- A cap where the power cable enters the side of a servo motor; it holds the cable and keeps spray out.
- Datum: the flat metal seat, with x along the cable, which leaves toward −x, 5.1 mm above the metal.
- Under the cap is a window from x = −3.2 to 3.8 and 10.6 mm wide. Four cores bend down into it at a 5.3 mm radius.
- Two M2.5 × 8 screws at x = 1.5, y = ±9.5. The threads are 4.5 mm deep.
- The 6.6 mm cable has a rubber grommet: a neck 3.6 mm long with a round top of 4.3 mm radius, and behind it ears 10.3 mm wide that must take the cable's pull.
- Seals on 1.5 mm foam, to be held at 1 mm.
- Room: 12 mm high, 30 mm wide, nothing beyond x = 9.
- Near 95 °C, mains voltage inside. 20,000 a year.

The cap has to insulate, resist flame and hold a cable on a hot motor, so it is moulded in flame-retardant PA6 with 30% glass. It parts at the gasket face, and walls of about 1.5 mm all draw from there.

Its body runs from x = −14 to 7, which gives the cores length to bend. The foot is 28 mm wide to take the screws, and the flanks lean in to a 12 mm top. Notches in them leave 3.2 mm ears under the screw heads. With its nose the cap stands 10.4 mm above the metal.

Feet 1 mm high under the ears and the nose stand on the metal and set the foam's squeeze. Nylon would creep under the screws at 95 °C, so the ears have 3.72 mm holes for pressed-in 3.8 mm brass sleeves, which bear the force.

The mouth has a 4.1 mm radius, 0.2 mm less than the grommet's neck, so it squeezes the rubber. The grommet's ears catch behind the wall by about 1 mm on each side.

CAD program (CadQuery, mm):

```python
"""Power outlet. z = 0 is the gasket face, 1 mm above the metal seat."""

import math
import cadquery as cq

CABLE_Z = 4.1
OUTLET_H = 9.3
OUTLET_WALL = 1.5
EAR_T = 3.2
MOUTH_R, NOSE_R, NOSE_L = 4.1, 5.3, 2
POWER_FRONT, POWER_BACK, POWER_W, POWER_TOP_W, POWER_TOP_BACK, POWER_SKIRT = -14, 7, 28, 12, 5, 1.2
POWER_SCREW, POWER_NOTCH = (1.5, 9.5), (-4, 6.7)
OUTLET_GAP = 1
POWER_PAD = (-1.5, 7)
SLEEVE_D = 3.8
SLEEVE_FIT = 0.08


def box_section(x0, x1, half_w, r, z=0):
    """A rectangle with round corners, at height z."""
    sketch = cq.Sketch().rect(x1 - x0, 2 * half_w).vertices().fillet(r)
    return sketch.moved(cq.Location(cq.Vector((x0 + x1) / 2, 0, z)))


def downward(z):
    """A sketch plane that faces -z; its y is reversed."""
    return cq.Plane(origin=(0, 0, z), xDir=(1, 0, 0), normal=(0, 0, -1))


POWER_SCREWS = [(POWER_SCREW[0], side * POWER_SCREW[1]) for side in (-1, 1)]
LEAN = 0.15


def arch(r, x, length, foot=0):
    """A round top about the cable on two legs, from x on; a foot takes them down through the gasket's thickness."""
    shape = (
        cq.Workplane("YZ", origin=(x, 0, 0))
        .moveTo(r, CABLE_Z)
        .threePointArc((0, CABLE_Z + r), (-r, CABLE_Z))
        .lineTo(-r - LEAN, 0)
    )
    if foot:
        shape = shape.lineTo(-r - LEAN, -foot).lineTo(r + LEAN, -foot)
    return shape.lineTo(r + LEAN, 0).close().extrude(length)


def nose(front):
    bridge = arch(NOSE_R, front - NOSE_L, NOSE_L, OUTLET_GAP)
    return bridge.union(arch(NOSE_R, front, OUTLET_WALL - 0.2))


def mouth(front):
    """The way for the grommet through an outlet's nose and wall."""
    return arch(MOUTH_R, front - NOSE_L, NOSE_L + OUTLET_WALL + 1, OUTLET_GAP)


def wedge(wall):
    """The power outlet's shape, or the room in it."""
    flank = (POWER_W - POWER_TOP_W) / 2 / (OUTLET_H - POWER_SKIRT)
    inset, front, height = wall * math.hypot(1, flank), POWER_FRONT + wall, OUTLET_H - wall * 0.9
    top_half = POWER_W / 2 - inset - flank * (height - POWER_SKIRT)
    r = 0.6 if wall else 1.2
    shape = (
        cq.Workplane("XY")
        .placeSketch(
            box_section(front, POWER_BACK - wall, POWER_W / 2 - inset + 0.05, r),
            box_section(front + 0.03, POWER_BACK - wall - 0.05, POWER_W / 2 - inset, r, POWER_SKIRT),
            box_section(front + 0.25, POWER_TOP_BACK - wall, top_half, r, height),
        )
        .loft(ruled=True)
        .faces(">Z")
        .edges()
        .fillet(0.7 * r)
    )
    # notches for the screw heads
    x, y = POWER_NOTCH[0] - wall, POWER_NOTCH[1] - wall
    corner = 2 + wall
    notch = (
        cq.Workplane(downward(OUTLET_H))
        .moveTo(x, POWER_W)
        .lineTo(x, y + corner)
        .tangentArcPoint((corner, -corner))
        .lineTo(POWER_W, y)
        .lineTo(POWER_W, POWER_W)
        .close()
        .extrude(OUTLET_H if wall else OUTLET_H - EAR_T, taper=1.5)
    )
    return shape.cut(notch).cut(notch.mirror("XZ"))


# feet under the ears
foot = (
    cq.Workplane("XY", origin=(POWER_PAD[0], POWER_PAD[1], -OUTLET_GAP))
    .box(POWER_BACK - POWER_PAD[0], POWER_W / 2 + 0.05 - POWER_PAD[1], OUTLET_GAP, centered=False)
    .edges("|Z and >X and >Y")
    .fillet(1.2)
)

sleeves = (
    cq.Workplane("XY", origin=(0, 0, -OUTLET_GAP))
    .pushPoints(POWER_SCREWS)
    .circle((SLEEVE_D - SLEEVE_FIT) / 2)
    .extrude(OUTLET_GAP + EAR_T)
)

outlet = (
    wedge(0)
    .union(nose(POWER_FRONT))
    .cut(wedge(OUTLET_WALL))
    .cut(mouth(POWER_FRONT))
    .union(foot)
    .union(foot.mirror("XZ"))
    .cut(sleeves)
)

result = outlet
```
